A robot's pedestal is open underneath. This part closes it against dust and floor washing.

The opening is 200 mm across. Round it lies a recess 228 mm across, whose flat seat is 9 mm above the floor. A foam gasket between the seat and the part is squeezed to 1.4 mm, set by spacer rings at the screws. The seat has six M4 threads, evenly spaced on a 214 mm circle. The screws' heads are 2.2 mm high, and nothing may touch the floor.

The gasket pushes back with about 200 N in all, and there is no other load. Fitters take the part off to reach the cables. We need 400 a year.

The part only has to stay flat against a soft gasket, in a damp place and in little height. A laser-cut disc of DC01 steel does that without tooling. Zinc plating protects it from floor washing.

It is 226 mm across, which leaves 1 mm all round in the recess. Six 4.5 mm holes match the threads.

Thickness is a balance of stiffness and height. Neighbouring screws are 107 mm apart, and each span carries about 33 N. A 20 mm wide strip of 2 mm steel then bows about 0.2 mm, which the foam follows. Gasket, plate and heads take 1.4 + 2 + 2.2 = 5.6 mm of the 9 mm, so 3.4 mm stays free above the floor.

CAD program (build123d, mm):

```python
"""Bottom plate. Its underside is drawn on z = 0, which lies 5.6 mm above the floor once it is fitted."""

import math
from collections import namedtuple
from types import SimpleNamespace as Sizes
from build123d import *

def polar(r, degrees, about=(0, 0)):
    return about[0] + r * math.cos(math.radians(degrees)), about[1] + r * math.sin(math.radians(degrees))


def circle_of(count, d, start=0, about=(0, 0)):
    return [polar(d / 2, start + 360 * k / count, about) for k in range(count)]


def both_sides(points):
    return [(x, side * y) for x, y in points for side in (1, -1)]


FOOT_T = 26
FLOOR_BOLT_PITCH, FLOOR_BOLT_HOLE, FLOOR_DOWEL = 200, 14, (-111, 82)      # four M12 floor bolts, two 8 mm dowels
NECK_1_R = 118
PEDESTAL_TOP = 214.5
PANEL_X = 112
PLATE_R, PLATE_T, PLATE_SEAT_Z = 113, 2, 9                                # bottom plate
DRUM_FOOT_Z = 217
NECK_2_R = 100
ELBOW_TOP = 467.5
NECK_2_Z = 470
PILOT_PLAY = 0.04               # a seat too large for the boring head is finish-milled this much over its reducer's pilot, which it centres; one diamond pin clocks the flange
PIN_COLLAR = Sizes(over=3, t=2, room=1, play=0.2)      # it lies in a counterbore under the reducer's flange, so the pin can work neither in nor out
STOCK = 3                       # cast faces stand this far proud of a seat that is sunk into them
MODULE = 1.5
PINION_TEETH = 30
J1 = Sizes(face=160, deck=142, carrier=150, hollow=57, body=176, flange=222, flange_z=200, seat=DRUM_FOOT_Z, ratio=32.54, rim=PEDESTAL_TOP,
           case_screws=circle_of(8, 204, 22.5), case_m=8, carrier_screws=circle_of(9, 120, 20), carrier_m=10, sump=184, seal=200, cup=226, spot=150,
           case_dowels=[polar(102, 90)], case_dowel=(8, 20), carrier_dowels=[polar(60, 0)], carrier_dowel=(10, 20), neck=NECK_1_R,
           chamber=168, teeth=84, motor_z=298, motor_l=160, side=-1, bearing=(60, 78, 10), tube=48, tube_bore=42, tube_seat=54, tube_seal=(62, 8))
J2 = Sizes(face=422, deck=406, carrier=120, hollow=43, body=140, flange=181, flange_z=455, seat=NECK_2_Z, ratio=36.57, rim=ELBOW_TOP,
           case_screws=circle_of(12, 166, 15), case_m=6, carrier_screws=circle_of(8, 96, 22.5), carrier_m=8, sump=148, seal=160, cup=184, spot=152,
           case_dowels=[polar(83, 90)], case_dowel=(6, 16), carrier_dowels=[polar(48, 90)], carrier_dowel=(8, 16), neck=NECK_2_R,
           chamber=132, teeth=72, motor_z=566, motor_l=145, side=1, bearing=(45, 58, 7), tube=36, tube_bore=31, tube_seat=41, tube_seal=(50, 7))
for joint in (J1, J2):
    joint.motor_x = joint.side * MODULE * (joint.teeth + PINION_TEETH) / 2
    joint.seal_z, joint.top, joint.chamber_top = joint.flange_z - 23, joint.seat + 12, joint.motor_z - 24
    joint.bearing_z, joint.wheel_z = joint.chamber_top + 2, joint.motor_z - 43
    joint.tube_flange, joint.tube_screws = joint.tube_seat + 22, circle_of(4, joint.tube_seat + 12, 45)
MAIN_SEAL_W = 12
WEEP_D = 4
MARK = Sizes(d=3, proud=0.6)    # zero marks: a 3 mm gauge pin lies in the notches of both links when a joint is at zero
SADDLE = Sizes(t=2, r=2, w=16, span=72, h=58, foot=19, x=-28, screw_y=48, tie_y=24)
J1.tongue, J2.tongue = Sizes(foot=40, back=58, end=220, h=50), Sizes(foot=54, back=72, end=203, h=15)
RACK = Sizes(t=3, r=3, foot=18, w=138, leg=28, bottom=16, top=54, z=34, pitch=24, screw=(11, 62))      # the bracket for the base's connectors
EARTH_ANGLES = (40, -40, 160)


def disc(d, z0, z1, at=((0, 0),), mode=Mode.ADD, d1=None):
    """Upright cylinders from z0 to z1; with d1, cones that end at that diameter."""
    with Locations(*[(x, y, (z0 + z1) / 2) for x, y in at]):
        if d1 is None:
            Cylinder(d / 2, abs(z1 - z0), mode=mode)
        else:
            low, high = (d, d1) if z1 > z0 else (d1, d)
            Cone(low / 2, high / 2, abs(z1 - z0), mode=mode)


def bore(d, z0, z1, at=((0, 0),), d1=None):
    disc(d, z0, z1, at, Mode.SUBTRACT, d1)


UP, DOWN = (0, 0, 1), (0, 0, -1)
COARSE = {3: 0.5, 4: 0.7, 5: 0.8, 6: 1, 8: 1.25, 10: 1.5, 16: 2}
CLEAR = {3: 3.4, 4: 4.5, 5: 5.5, 6: 6.6, 8: 9, 10: 11}
Holes = namedtuple("Holes", "kind d depth at way pitch")


def holes(kind, d, depth, points, z=None, way=DOWN, pitch=None):
    """Holes whose mouths lie at the points (at height z), cut along way."""
    return Holes(kind, d, depth, [tuple(p) if z is None else (*p, z) for p in points], way, pitch or COARSE.get(d))


def span(kind, d, z0, z1, at=(0, 0)):
    return holes(kind, d, abs(z1 - z0), [at], z0, UP if z1 > z0 else DOWN)


def shifted(points, x, y=0):
    return [(px + x, py + y) for px, py in points]


def collar_seats(dowel, points, z, way=DOWN):
    return holes("sink", dowel[0] + PIN_COLLAR.over + PIN_COLLAR.room, PIN_COLLAR.t + PIN_COLLAR.play, points, z, way)


def dowel_holes(dowel, points, z, way=DOWN):
    """Each dowel sits half its length deep."""
    return holes("ream", dowel[0], dowel[1] / 2 + 0.5, points, z, way)


def zero_marks(j, x, z, depth, way):
    return holes("sink", MARK.d, depth, [polar(j.neck + MARK.proud, a, (x, 0)) for a in (-90, 90)], z, way)


def weep_holes(j, x, angles):
    """They drain the cup over the main seal."""
    start = j.neck + 3
    return {f"weep {a}": holes("drill", WEEP_D, start - j.cup / 2 + 2, [polar(start, a, (x, 0))], j.seal_z + MAIN_SEAL_W + WEEP_D / 2 + 0.3, inward(a)) for a in angles}


def lower_joint(j, x):
    """The cup of the link under a reducer: rim, main seal, grease sump, carrier pilot and the cable tube's seat."""
    at = (x, 0)
    return dict(
        cup=span("room", j.cup, j.rim, j.seal_z + MAIN_SEAL_W, at), seal=span("seat", j.seal, j.seal_z + MAIN_SEAL_W, j.seal_z, at),
        sump=span("room", j.sump, j.seal_z, j.face + 4, at), pilot=span("seat", j.carrier + PILOT_PLAY, j.face + 4, j.face, at),
        dowels=dowel_holes(j.carrier_dowel, shifted(j.carrier_dowels, x), j.face), zero_marks=zero_marks(j, x, j.rim, 12 if j is J1 else 8, DOWN),
        collar=collar_seats(j.carrier_dowel, shifted(j.carrier_dowels, x), j.face),
        carrier=holes("drill", CLEAR[j.carrier_m], j.face - j.deck, shifted(j.carrier_screws, x), j.face),
        spot=span("room", j.spot, j.deck - STOCK, j.deck, at), tube=span("seat", j.tube_seat, j.deck, j.face, at),
        tube_screws=holes("tap", 4, 8, shifted(j.tube_screws, x), j.deck, UP))


def inward(degrees):
    return (*(round(v, 6) for v in polar(-1, degrees)), 0)


PANEL_SCREWS = [(y, z) for y in (-61, 61) for z in (37, 91, 145)]
DRAIN_ANGLE, DRAIN_Z, DRAIN_R = -68, 169, 116
PEDESTAL = dict(
    **lower_joint(J1, 0), **weep_holes(J1, 0, (60, 120)),
    floor_bolts=holes("drill", FLOOR_BOLT_HOLE, FOOT_T, circle_of(4, FLOOR_BOLT_PITCH * math.sqrt(2), 45), 0, UP),
    floor_dowels=holes("ream through", 8, FOOT_T, both_sides([FLOOR_DOWEL]), 0, UP),
    plate=span("room", 2 * PLATE_R + 2, 0, PLATE_SEAT_Z), plate_screws=holes("tap", 4, 9, circle_of(6, 2 * PLATE_R - 12, 30), PLATE_SEAT_Z, UP),
    earth=holes("tap", 5, 9, [polar(J1.spot / 2 - 8, a) for a in EARTH_ANGLES], J1.deck, UP),
    saddle=holes("tap", 5, 10, both_sides([(SADDLE.x, SADDLE.screw_y)]), J1.deck, UP), rack=holes("tap", 5, 10, both_sides([RACK.screw]), J1.deck, UP),
    panel=holes("tap", 4, 9, [(PANEL_X, y, z) for y, z in PANEL_SCREWS], way=(-1, 0, 0)),
    drain_seat=holes("sink", 19, 7, [polar(DRAIN_R + 7, DRAIN_ANGLE)], DRAIN_Z, inward(DRAIN_ANGLE)),
    drain=holes("tap", 10, 11, [polar(DRAIN_R, DRAIN_ANGLE)], DRAIN_Z, inward(DRAIN_ANGLE), 1),
    drain_way=holes("drill", 6, DRAIN_R - J1.sump / 2 + 2, [polar(DRAIN_R, DRAIN_ANGLE)], DRAIN_Z, inward(DRAIN_ANGLE)))


def flat(plan, thickness, *drilled):
    """A flat piece on z = 0, with holes given as (diameter, points)."""
    with BuildPart() as piece:
        extrude(plan, thickness, dir=UP)
        for d, points in drilled:
            bore(d, 0, thickness, points)
    return piece.part


def ring(outer, inner=0):
    with BuildSketch() as sketch:
        Circle(outer / 2)
        if inner:
            Circle(inner / 2, mode=Mode.SUBTRACT)
    return sketch.sketch


def xy(group, x=0):
    return [(p[0] - x, p[1]) for p in group.at]


result = flat(ring(2 * PLATE_R), PLATE_T, (CLEAR[4], xy(PEDESTAL['plate_screws'])))
```
